When the crane lifts our 570 kg underwater vehicle, part of the load must pass from its lower rails up to the cross members that hold the lifting eye. Sloping stays do this, in four pairs, one stay on each face of the rail and member. Both are 25.4 mm thick and their faces are flush.

From the M8 bolt in the rail, the M8 bolt in the cross member lies 235 mm inboard and 295 mm up. A third M8 bolt, with a spacer, joins the two stays of a pair 125 mm along from the lower bolt.

Take three times the vehicle's weight, all of it through the four pairs. Foam lies beside the rail, so a stay may stand no more than 5 mm off the rail's face. Sea water, with aluminium neighbours; zinc anodes sit on the thruster mounts that are bolted to the cross members. 96 a year.

Three times 570 kg is 16.8 kN, or 4.2 kN of lift per pair. The bolts are √(235² + 295²) = 377.2 mm apart, and the slope raises the pull to 5.4 kN per pair: 2.7 kN in each stay.

A flat strip carries a pull best, and needs only one cut. I laser it from 4.76 mm 316 sheet, which keeps within the 5 mm beside the rail, and passivate it. In sea water the steel would make the aluminium it touches corrode, so both rail and member rely on the zinc anodes; the rail reaches them through the stays, which are therefore left unpainted. It is 22 mm wide with round ends about the outer bolts.

The weakest section is across a 9 mm hole: (22 - 9) x 4.76 = 62 mm², so 43 MPa. The bolt bears on the hole at about 71 MPa. Both are far below the steel's yield of some 200 MPa.

The third hole, 125 mm from the lower bolt's hole, takes the spacer's bolt. With no bends and no countersinks the strip has no hand, so one piece fits all eight places.

The model, in build123d:

```python
"""Stay."""

import math
from functools import cache
from build123d import *

member_screw_z = 775
rail_z = 480
stay_foot, stay_head, stay_w, stay_t = (470, rail_z), (235, member_screw_z), 22, 4.76
stay_length, stay_tie = math.dist(stay_foot, stay_head), 125


def around(circles, plane=Plane.XY):
    """The face inside a belt laid anticlockwise round circles (x, y, r). It runs inside those of negative radius."""
    spans = []
    for (x0, y0, r0), (x1, y1, r1) in zip(circles, circles[1:] + circles[:1]):
        angle = math.atan2(y1 - y0, x1 - x0) - math.acos((r0 - r1) / math.hypot(x1 - x0, y1 - y0))
        out = Vector(math.cos(angle), math.sin(angle))
        spans.append((Vector(x0, y0) + out * r0, Vector(x1, y1) + out * r1))
    edges = []
    for (start, end), following in zip(spans, spans[1:] + spans[:1]):
        edges += [Edge.make_line(start, end), Edge.make_tangent_arc(end, end - start, following[0])]
    return plane * Face(Wire(edges))


@cache
def make_stay():
    """Pairs of these carry the lift from the mid rails up to the cross members."""
    with BuildPart() as stay:
        extrude(around([(0, 0, stay_w / 2), (stay_length, 0, stay_w / 2)]), stay_t)
        with Locations((0, 0), (stay_tie, 0), (stay_length, 0)):
            Hole(4.5)
    return stay.part


result = make_stay()
```
